Robot tools bolt to this piece, the last one of the arm. Its tool face (z = 0) follows ISO 9409-1-50-4-M6: four M6 on 50 mm, a 6 H7 dowel hole at 0°, a 31.5 H7 recess and a 63 h8 pilot.

At z = 46 it meets the last joint's shoulder. A 62 g6 spigot enters 9 mm, with twelve M4 threads 3.8 mm below the shoulder at 15°, 45° and so on. Two 3 mm dowels on a 34.3 mm radius, at 0 and 150°, clock it. A rubber ring covers the top 7.5 mm; it needs a 75 mm seat and is 78 mm outside.

Inside goes a 61 mm circuit board with three M2.5 screws on a 27 mm radius at 90, 180 and 270°, and 15 mm of headroom. An M8 × 0.5 socket with a flat collar looks out sideways at z = 22 and −15°.

The load is 50 N up to 200 mm below the face. Splashes occur. Yearly need: 600.

Nearly every fit here is round and on one axis, so the piece is turned from 6061-T6 bar; the hole patterns are then drilled and milled.

The joint end is a 62 mm bore with a 75 mm neck. Twelve notches sink the M4 heads to the neck's surface, under the ring. The body is 78 mm across and steps down to the 63 mm pilot.

The board lies on a ledge at z = 17, which leaves 18 mm between the board and the spigot's tip. Within a 20 mm radius the floor drops by 3 mm to clear the board's underside. It can't drop further out: the M6 drill holes end at z = 13.5, and the lower floor would leave 0.5 mm over them instead of 3.5 mm. Between floor and tool recess 8 mm of metal remain. The load's 10 N m is small for that.

A milled flat seats the socket's collar; 6.5 mm of wall is left for its thread.

The part in CadQuery (millimetres):

```python
"""Tool flange. Its tool face lies at z = -105 here and its joint end at z = -59: add 105 for the brief's heights."""

import math
import cadquery as cq

FLANGE_FACE = -105  # the tool face
PITCH = {2.5: 0.45, 6: 1}
NECK = 7.5
RING_THICK = 1.5
RADIAL_HOLE = 4.3
RADIAL_BACK, RADIAL_GRIP = 3.8, 7.5  # from the mouth's face, and length in the spigot
HEAD_SEAT, HEAD_SEAT_CORNER = 11.2, 2  # each head lies on the flat floor of a notch in the neck
DOWEL_DEEP = 5  # in each of two pieces
DOWEL_GRIP = 0.02
LEAD_IN = 0.5
R, SKIRT, GAP = 39, -57.5, 1.5
SPIGOT, RADIAL_COUNT, RADIAL_LONG = 31, 12, 10
DOWEL, DOWEL_CIRCLE = 3, 34.3
ISO_CIRCLE, ISO_RECESS, ISO_RECESS_DEEP, ISO_PILOT, ISO_DOWEL = 25, 15.75, 6, 31.5, 6
TOOL_BODY_END, TOOL_LEDGE, TOOL_FLOOR, TOOL_BOARD_SCREWS = -98, -88, -91, 27
TOOL_BOARD_ANGLES = (90, 180, 270)
TOOL_SEAM, TOOL_SEAM_DEEP = (-76.2, -75.5), 0.3
TOOL_SOCKET_AT, TOOL_SOCKET_Z, TOOL_SOCKET_SEAT, TOOL_SOCKET_FLAT = -15, -83, 37.5, 13

OUTPUT_Z = SKIRT - GAP
NECK_R = R - RING_THICK
RADIAL_SUNK = NECK_R - SPIGOT - RADIAL_LONG + RADIAL_GRIP
HEAD_SEAT_FLOOR = NECK_R - RADIAL_SUNK


def polar(r, angle, z=0):
    return (r * math.cos(math.radians(angle)), r * math.sin(math.radians(angle)), z)


def spaced(count, shift=0):
    return [(k + shift) * 360 / count for k in range(count)]


def on_circle(r, angles):
    return [polar(r, a) for a in angles]


def tapped(places, m, deep):
    """Blind threads from the workplane down, with their tap drill three pitches deeper."""
    return places.cboreHole(m - PITCH[m], m, deep, deep + 3 * PITCH[m])


nose = [
    (ISO_PILOT - LEAD_IN, FLANGE_FACE),
    (ISO_PILOT, FLANGE_FACE + LEAD_IN),
    (ISO_PILOT, TOOL_BODY_END),
    (R - LEAD_IN, TOOL_BODY_END),
    (R, TOOL_BODY_END + LEAD_IN),
]
seam = [
    (R, TOOL_SEAM[0]),
    (R - TOOL_SEAM_DEEP, TOOL_SEAM[0]),
    (R - TOOL_SEAM_DEEP, TOOL_SEAM[1]),
    (R, TOOL_SEAM[1]),
]
neck = [(R, OUTPUT_Z - NECK), (NECK_R, OUTPUT_Z - NECK), (NECK_R, OUTPUT_Z)]
room = [
    (SPIGOT + LEAD_IN, OUTPUT_Z),
    (SPIGOT, OUTPUT_Z - LEAD_IN),
    (SPIGOT, TOOL_LEDGE),
    (20, TOOL_LEDGE),
    (20, TOOL_FLOOR),
    (0, TOOL_FLOOR),
]
# A centring recess, from the middle of its floor to its mouth
recess = [
    (0, FLANGE_FACE + ISO_RECESS_DEEP),
    (ISO_RECESS, FLANGE_FACE + ISO_RECESS_DEEP),
    (ISO_RECESS, FLANGE_FACE + LEAD_IN),
    (ISO_RECESS + LEAD_IN, FLANGE_FACE),
]

part = (
    cq.Workplane("XZ")
    .polyline(nose + seam + neck + room + recess)
    .close()
    .revolve(360, (0, 0, 0), (0, 1, 0))
)

# Head seats in the neck, each with its radial hole
radial_hole = (
    cq.Workplane("YZ", origin=(NECK_R, 0, OUTPUT_Z - RADIAL_BACK))
    .circle(RADIAL_HOLE / 2)
    .extrude(SPIGOT - R)
)
head_seat = (
    cq.Workplane("XY", origin=(HEAD_SEAT_FLOOR + HEAD_SEAT / 2, 0, OUTPUT_Z - NECK))
    .box(HEAD_SEAT, HEAD_SEAT, NECK, centered=(True, True, False))
    .edges("|Z")
    .fillet(HEAD_SEAT_CORNER)
    .union(radial_hole)
)
for angle in spaced(RADIAL_COUNT, 0.5):
    part = part.cut(head_seat.rotate((0, 0, 0), (0, 0, 1), angle))

# Coupling dowels
part = (
    part.copyWorkplane(cq.Workplane("XY", origin=(0, 0, OUTPUT_Z)))
    .pushPoints(on_circle(DOWEL_CIRCLE, (0, 180 - 360 / RADIAL_COUNT)))
    .hole(DOWEL - DOWEL_GRIP, DOWEL_DEEP)
)

# Tool face
tool_face = cq.Workplane(cq.Plane(origin=(0, 0, FLANGE_FACE), xDir=(1, 0, 0), normal=(0, 0, -1)))
part = tapped(part.copyWorkplane(tool_face).pushPoints(on_circle(ISO_CIRCLE, spaced(4, 0.5))), 6, 10.5)
part = part.copyWorkplane(tool_face).pushPoints([(ISO_CIRCLE, 0)]).hole(ISO_DOWEL, 7)

# Board screws
ledge = cq.Workplane("XY", origin=(0, 0, TOOL_LEDGE))
part = tapped(part.copyWorkplane(ledge).pushPoints(on_circle(TOOL_BOARD_SCREWS, TOOL_BOARD_ANGLES)), 2.5, 5.5)

# Tool socket
tool_socket_place = cq.Plane(
    origin=polar(TOOL_SOCKET_SEAT, TOOL_SOCKET_AT, TOOL_SOCKET_Z),
    xDir=(0, 0, 1),
    normal=polar(1, TOOL_SOCKET_AT),
)
part = part.cut(cq.Workplane(tool_socket_place).box(TOOL_SOCKET_FLAT, R, 3, centered=(True, True, False)))
part = part.copyWorkplane(cq.Workplane(tool_socket_place)).hole(8, 9)

result = part
```
